Where two arms of a crawler's folding lift cross, a pin joins them and lets them swing through 110 degrees. Measured inward from the outer arm's outer face, that arm is 4 mm thick with an 8 mm hole, and the inner arm's plain bush, 8.05 mm in bore, reaches from 4.1 to 9 mm. With the lift folded, fixed plates pass 1 mm outside the outer arm, so almost nothing may stand out there; with it raised, they are out of the way. The pin carries up to 1,000 N across the joint when someone leans on the raised camera; it works in sewage, must come out for repair, and 200 are made a year.

Only 1 mm is free outside, so the head is 0.6 mm high: an 11 mm rim of 0.2 mm, then a cone down to 8 mm that slides past whatever sways against it. It leaves 0.4 mm.

Such a thin head cannot hold the pin square, so the pin is pressed into the outer arm, 8.03 mm in an 8 mm hole. Beyond the arm it is 7.95 mm and turns in the bush.

A groove 6 mm across, starting 9.1 mm in, takes a size 6 E-clip. The groove is 0.8 mm wide and the clip 0.7 mm thick, so the bush, 4.9 mm long, has up to 5.2 mm between outer arm and clip: 0.3 mm of end play. For repair the lift is raised and its platform propped, because only this pin and its twin on the other side keep the arms from folding under the camera. The clip then comes off with a screwdriver. The press grips the aluminium arm at about 120 MPa, so the pin takes 1 to 2 kN to move: a screw clamp presses it outward into a sleeve that stands on the arm round the head. The pin's end stands only 2.6 mm out of the bush, and the press is 3.7 mm long, so the clamp pushes through a 7 mm rod that follows the pin into the bush. With 5 mm between the arms' middles, 1,000 N bends it with 5 N m, about 100 MPa, which stainless 303 bears. It is turned from bar, and the head is faced in a collet.

The model, in build123d:

```python
"""Centre pin."""

from functools import cache
from build123d import *

RUN = 0.05  # play of a running fit, taken off the shaft
ARM_T = 4
INNER_Y = 35
OUTER_Y = 40
PIN_D = 8


def turned(*profile, mode=Mode.ADD):
    """A body of revolution about z through (diameter, z); a third number is the radius of an arc that ends there."""
    with BuildSketch(Plane.XZ) as section:
        with BuildLine():
            for a, b in zip(profile, profile[1:] + profile[:1]):
                RadiusArc((a[0] / 2, a[1]), (b[0] / 2, b[1]), -b[2]) if len(b) == 3 else Line((a[0] / 2, a[1]), (b[0] / 2, b[1]))
        make_face()
    revolve(section.sketch, Axis.Z, mode=mode)


def clipped_pin(head, grip):
    """A pin whose groove takes a DIN 6799 size 6 clip at `grip` under z = 0."""
    d, end = PIN_D - RUN, 2.5
    with BuildPart() as part:
        turned((0, -grip - end), (d - 0.6, -grip - end), (d, 0.3 - grip - end), (d, -grip - 0.8), (6, -grip - 0.8), (6, -grip), (d, -grip), *head)
    return part.part


LOW_HEAD = [(11, 0), (11, 0.2), (8, 0.6), (0, 0.6)]  # its cone slides past what sways against it


@cache
def make_centre_pin():
    """Pressed into the outer arm, whose outer face is z = 0; z points outward, so depths into the joint are negative. Its low head passes inside the plates beside the folded lift."""
    return clipped_pin([(PIN_D - RUN, -ARM_T), (PIN_D + 0.03, 0.3 - ARM_T), (PIN_D + 0.03, 0), *LOW_HEAD], OUTER_Y + ARM_T - INNER_Y + 0.1)


result = make_centre_pin()
```
